This piece touches the chip in a mounter's vacuum nozzle and reaches down between chips already placed. It bonds into the 1.85 mm bore of a 2.5 mm steel tube and bears on the tube's end, which is the datum. The pickup face is 5.3 mm ahead, and the last 2 mm must fit within 0.7 x 1.2 mm.

With 80 kPa of vacuum it has to hold 0.2 g at 25 m/s² sideways; reckon with a friction coefficient of 0.28. It gets knocked: 15 N across the end, 100 N straight on. Static must drain into the tube. We make 5,000 a year to a tight price, so avoid sending each one outside for a special operation.

Holding 0.2 g takes 0.0002 x 25 / 0.28 + 0.002 = 0.020 N, or 0.25 mm² of opening at 80 kPa. A round hole with 0.1 mm walls in 0.7 mm gives only 0.20 mm², so the port is a 0.8 x 0.4 mm slit of 0.31 mm². The blade round it is 1.0 x 0.6 mm, with 0.1 mm walls.

The material is stainless 420, which conducts, hardened because 15 N across the thin side puts about 780 MPa on the blade where its R0.5 root blend begins. It is turned; the slit is broached from one drilled hole before the blade is milled. The outside is blackened. Hardened 420 can stay magnetised and cling to the nickel in a chip's end caps, so the tips are demagnetised last, a batch at a time.

A 2.4 mm barrel forms the shoulder. The stem is 1.81 mm and 3 mm long, with 0.04 mm for the compound. A 1.2 mm bore runs 5 mm from the stem's end and stops in the barrel, so only about 3 mm is left to broach.

The model, in build123d:

```python
"""Tip. The origin lies at the shoulder that bears on the tube's end.

LENGTH, NOSE_Z and BARREL_Z count from the nozzle's rear end.
"""

import math
from build123d import *

LENGTH = 31
EDGE = 0.1  # broken edges
LEAD_IN = 0.3  # at bores and shaft ends
NOSE_Z = 25.7
SOCKET_D = 1.85  # the tube's bore: air way, and the tip's seat
BARREL_D = 2.4
BARREL_Z = 28.1
BLADE_W = 1
BLADE_T = 0.6
ROOT_R = 0.5
BLADE_CORNER_R = 0.05
GLUE_PLAY = 0.04  # for the retaining compound
STEM_D, STEM_L = SOCKET_D - GLUE_PLAY, 3
TIP_BORE_D, TIP_BORE_DEPTH = 1.2, 5  # it ends in the barrel, behind the blade
PORT_T, PORT_W, PORT_R = 0.4, 0.8, 0.1
DRILL_POINT = 140  # carbide drills
BARREL_L = BARREL_Z - NOSE_Z
TIP_L = LENGTH - NOSE_Z
UP = (Align.CENTER, Align.CENTER, Align.MIN)


def point_length(d):
    """How far a drill's point reaches beyond its full diameter."""
    return d / 2 / math.tan(math.radians(DRILL_POINT / 2))


def rim(part, d, z):
    """The round edge of diameter d at height z."""
    circles = part.edges().filter_by(GeomType.CIRCLE)
    return [e for e in circles if abs(e.radius - d / 2) < 1e-4 and abs(e.arc_center.Z - z) < 1e-4]


def drilled_section(d, start, depth):
    """Half section of a blind hole that is drilled upward from start."""
    return [(0, start), (d / 2, start), (d / 2, start + depth), (0, start + depth + point_length(d))]


with BuildPart() as tip:
    Cylinder(BARREL_D / 2, BARREL_L, align=UP)
    # Blade, blended into the barrel
    with BuildSketch(Plane.XY.offset(BARREL_L)):
        RectangleRounded(BLADE_T, BLADE_W, BLADE_CORNER_R)
    extrude(amount=TIP_L - BARREL_L)
    fillet(tip.faces().filter_by(Plane.XY).sort_by(Axis.Z)[1].inner_wires()[0].edges(), ROOT_R)
    chamfer(rim(tip, BARREL_D, BARREL_L), EDGE)
    # Stem
    with BuildSketch():
        Circle(STEM_D / 2)
    extrude(amount=-STEM_L)
    chamfer(rim(tip, STEM_D, -STEM_L), LEAD_IN, EDGE, reference=tip.faces().filter_by(GeomType.CYLINDER).sort_by(Axis.Z)[0])
    # Bore from the stem, and the port through the blade
    with BuildSketch(Plane.XZ):
        Polygon(*drilled_section(TIP_BORE_D, -STEM_L, TIP_BORE_DEPTH), align=None)
    revolve(axis=Axis.Z, mode=Mode.SUBTRACT)
    with BuildSketch(Plane.XY.offset(TIP_L)):
        RectangleRounded(PORT_T, PORT_W, PORT_R)
    extrude(amount=-TIP_L, mode=Mode.SUBTRACT)

result = tip.part
```
